When a thumb nut is tightened, this piece must pull a sliding blade sideways against its seat with 100 N. Origin: nut axis and blade top, with +y away from the seat.

The blade has an open groove 2.6 mm wide and 1 mm deep. Its near wall, the one to pull on, is at y = 2.8. An arm above has a roof at height 2.25 and a ramp leaning 30° from vertical, at y = 4.3 at blade height and closer going up. The nest is 12.6 mm wide at the roof. The roof is 2 mm thick with a 4 mm hole. The M3 nut rests on top, and its thread starts at height 7.25. Inside the nut, a spring with a 4.6 mm bore stands on the roof and lifts the nut with about 2 N, so that you stay up when it is opened. The seat's wall is at y = −3.9.

Allow 0.3 mm of spare lift for wear. With the nut open, a blade pushed in from either end must move you aside. Light grease, some coolant. 3,000 a year.

Sliding on a ramp under load calls for hardened 420. The stud and an 11 mm round jaw are turned from bar. The tongue, back and ramp are then milled in one set-up, so that ramp and pulling face run the same way in plan.

The tongue reaches 0.7 mm into the groove and the jaw stops 0.3 mm below the roof, which gives the spare movement down and up. The pulling face is straight for 5 mm. At 100 N it presses on the groove's wall with 100 / (5 x 0.7) = 29 MPa. Beyond that its ends fall back 15°, so an entering blade wedges the hook aside.

A flat back at y = −3 leaves 0.9 mm to the seat's wall. The shank is 3.4 mm in the 4 mm hole. Its 0.3 mm of room exceeds the 0.17 mm that the ramp moves it sideways for 0.3 mm of lift. The M3 thread ends at 10.7 mm, for about 3 mm of engagement.

The model, in OpenSCAD:

```openscad
// Clamp piece. The threaded hook; z = 0 is the top of the blade.

$fn = 96;
eps = 0.01;

LEAF_T = 2.5;
STOCK_IN = 21;
STOCK_OUT = 37;
STOCK_MID = (STOCK_IN + STOCK_OUT) / 2;
SPACER_T = 2.5;
STOCK_T = 2 * LEAF_T + SPACER_T;
M3 = 3;
EDGE = 0.3;    // usual chamfer
DISC_TOP = 7;
BLADE_T = 2;
GROOVE_W = 2.6;
GROOVE_DEPTH = 1;
BLADE_TOP = (STOCK_T + BLADE_T) / 2;
CLAMP_Y = 24.9;
RAMP = 30;        // the ramp's lean
TAKE_UP = 0.3;    // the hook's spare travel, up and down
JAW_D = 11;
JAW_BACK = 3;
TONGUE_W = 1.5;
TONGUE_L = 5;
TONGUE_LEAD = 15;    // beyond its straight face it falls back, as a lead-in
TONGUE_Y = STOCK_MID - GROOVE_W / 2 - CLAMP_Y;
TONGUE_H = GROOVE_DEPTH - TAKE_UP;
JAW_TOP = DISC_TOP - BLADE_TOP - TAKE_UP;
SHANK_D = 3.4;
SHANK_TOP = 5.5;
DRAW_TOP = 10.7;

// In plan, the face that pulls on the wall of the blade's groove, with its lead-in at each end.
function tongue_face() =
    let (back = TONGUE_Y + (JAW_D - TONGUE_L) / 2 * tan(TONGUE_LEAD))
    [[JAW_D / 2, back], [TONGUE_L / 2, TONGUE_Y], [-TONGUE_L / 2, TONGUE_Y], [-JAW_D / 2, back]];

// The ramp's y at height z.
function ramp_y(z) = TONGUE_Y + TONGUE_W - z * tan(RAMP);

// The jaw from the side: straight at the back, the ramp in front.
module jaw_side() {
    low = -TONGUE_H - eps;
    high = JAW_TOP + eps;
    polygon([[-JAW_BACK, low], [ramp_y(low), low], [ramp_y(high), high], [-JAW_BACK, high]]);
}

module jaw() {
    difference() {
        intersection() {
            translate([0, 0, -TONGUE_H])
                cylinder(d = JAW_D, h = JAW_TOP + TONGUE_H);
            rotate([90, 0, 90])
                linear_extrude(2 * JAW_D, center = true)
                    jaw_side();
        }
        // clears the blade, leaving the tongue
        translate([0, 0, -TONGUE_H - eps])
            linear_extrude(GROOVE_DEPTH + eps)
                polygon(concat(tongue_face(), [[-JAW_D, -JAW_D], [JAW_D, -JAW_D]]));
    }
}

module shank() {
    rotate_extrude()
        polygon([
            [0, JAW_TOP - eps],
            [SHANK_D / 2, JAW_TOP - eps],
            [SHANK_D / 2, SHANK_TOP],
            [M3 / 2, SHANK_TOP],
            [M3 / 2, DRAW_TOP - EDGE],
            [M3 / 2 - EDGE, DRAW_TOP],
            [0, DRAW_TOP]
        ]);
}

union() {
    jaw();
    shank();
}
```
